We need a small pinion for a servo gearbox. It turns on a fixed pin and carries the wheel that drives it.
- Pin: 2 mm, hardened and ground, greased.
- Fixed thrust faces at heights 0 and 5.2 mm; leave 0.1 at each.
- The driving wheel's brass hub lies from 0.1 to 2.1, with a 4.0 mm bore open from above. The two must turn as one, without key or glue.
- It drives a brass wheel of 35 teeth, module 0.4, 20°, no shift, from 2.7 to 5.1, at 9.15 mm centres. Ratio 3.5.
- Torque 0.16 N m at stall, both ways; up to 750 rpm.
- Yearly need: 200,000.

Ten teeth give the ratio. Unshifted, this pair would run at 9.0 mm centres; a shift of +0.4 opens it to 9.15 and relieves the undercut.

The teeth carry 0.16 / 0.002 = 80 N at stall and each meets its load 3.5 times as often as the wheel's, so the pinion is alloy steel against a brass wheel. It is turned from bar and hobbed over its whole 5.0 mm length.

The lower 2.0 mm is turned down to 4.06 mm. What is left of the teeth bites 0.03 mm per side into the brass bore and locks like a knurl, and the full teeth above form the shoulder. A small edge at the foot starts the press.

The bore is 2.03, which leaves 0.03 mm for grease and 0.6 mm of wall under the roots. Both its ends have 0.3 mm lead-ins, so the gear drops easily over the pin.

The part in build123d (millimetres):

```python
"""Second pinion, drawn upright from its own lower end, which lies 0.1 above the lower thrust face.

The _Z values are heights from the bottom of the servo; only their differences count here."""

import math
from build123d import *

PINION_2 = (0.4, 10, 0.4, 0)
PRESSURE_ANGLE = 20
END_FLOAT = 0.1  # at each thrust face
WHEEL_GAP, OUTPUT_GAP = 0.6, 0.7  # between gears that overlap: 0.3 is left when both have floated toward each other
WHEEL_1_Z, WHEEL_1_T, WHEEL_2_T, WHEEL_3_T, OUTPUT_WHEEL_T = 24.1, 1.0, 1.3, 2.4, 3.8
BELL_TOP_T = 2.0
WHEEL_2_BORE = 4.0
BITE, STUB_EDGE = 0.06, 0.1  # the pinions' stub teeth are this much larger than the wheels' bores
END_PIN_D = 2.0
PIN_PLAY = 0.03  # in the pinions' greased bores, which bear 3 to 10 MPa at the rated load
CHAMFER = 0.3  # length of every lead-in
WHEEL_2_Z = WHEEL_1_Z + WHEEL_1_T + WHEEL_GAP
PINION_3_Z = WHEEL_2_Z + WHEEL_2_T + WHEEL_GAP
OUTPUT_WHEEL_Z = PINION_3_Z + END_FLOAT
WHEEL_3_Z = OUTPUT_WHEEL_Z + OUTPUT_WHEEL_T + OUTPUT_GAP
TRAIN_TOP = WHEEL_3_Z + WHEEL_3_T
BELL_H = WHEEL_3_Z - WHEEL_GAP - WHEEL_2_Z
BELL_DEPTH = BELL_H - BELL_TOP_T
PINION_2_Z = WHEEL_2_Z + BELL_DEPTH
PINION_2_L = TRAIN_TOP - PINION_2_Z


def level(z):
    return Plane.XY.offset(z)


def polar(r, degrees):
    return r * math.cos(math.radians(degrees)), r * math.sin(math.radians(degrees))


def tip_d(gear):
    module, teeth, shift, _ = gear
    return module * (teeth + 2 + 2 * shift)


def gear_outline(gear, z=0.0):
    """Involute teeth, the first on +X."""
    module, teeth, shift, thinning = gear
    pressure, pitch_r = math.radians(PRESSURE_ANGLE), module * teeth / 2
    base_r, root_r, tip_r = pitch_r * math.cos(pressure), pitch_r - module * (1.25 - shift), tip_d(gear) / 2
    thickness = module * (math.pi / 2 + 2 * shift * math.tan(pressure)) - thinning

    def half_angle(r):
        roll = math.acos(min(base_r / r, 1))
        return math.degrees(thickness / (2 * pitch_r) + math.tan(pressure) - pressure - math.tan(roll) + roll)

    start_r, step = root_r + 0.5 * module, 360 / teeth
    radii = [start_r + (tip_r - start_r) * share for share in (0, 0.15, 0.35, 0.65, 1)]
    with BuildLine() as tooth:  # one tooth and the rounded root after it
        for side in (-1, 1):
            Spline([polar(r, side * half_angle(r)) for r in radii])
        ThreePointArc([polar(tip_r, side * half_angle(tip_r)) for side in (-1, 0, 1)])
        ThreePointArc(polar(start_r, half_angle(start_r)), polar(root_r, step / 2), polar(start_r, step - half_angle(start_r)))
    with BuildSketch(level(z)) as outline:
        make_face([edge.rotate(Axis.Z, k * step) for k in range(teeth) for edge in tooth.edges()])
    return outline.sketch


def section(points):
    """Half section of a round piece, from (radius, height) corners."""
    with BuildSketch(Plane.XZ) as half:
        Polygon(*points, align=None)
    return half.sketch


gear = PINION_2
length = PINION_2_L
stub_l = BELL_TOP_T
wheel_bore = WHEEL_2_BORE
pin_d = END_PIN_D

stub_r, out_r, bore_r = (wheel_bore + BITE) / 2, tip_d(gear), (pin_d + PIN_PLAY) / 2
with BuildPart() as part:
    extrude(gear_outline(gear), length)
    revolve(section([(stub_r - STUB_EDGE, 0), (out_r, 0), (out_r, stub_l), (stub_r, stub_l), (stub_r, STUB_EDGE)]), mode=Mode.SUBTRACT)
    revolve(section([(0, 0), (bore_r + CHAMFER, 0), (bore_r, CHAMFER), (bore_r, length - CHAMFER), (bore_r + CHAMFER, length), (0, length)]), mode=Mode.SUBTRACT)

result = part.part
```
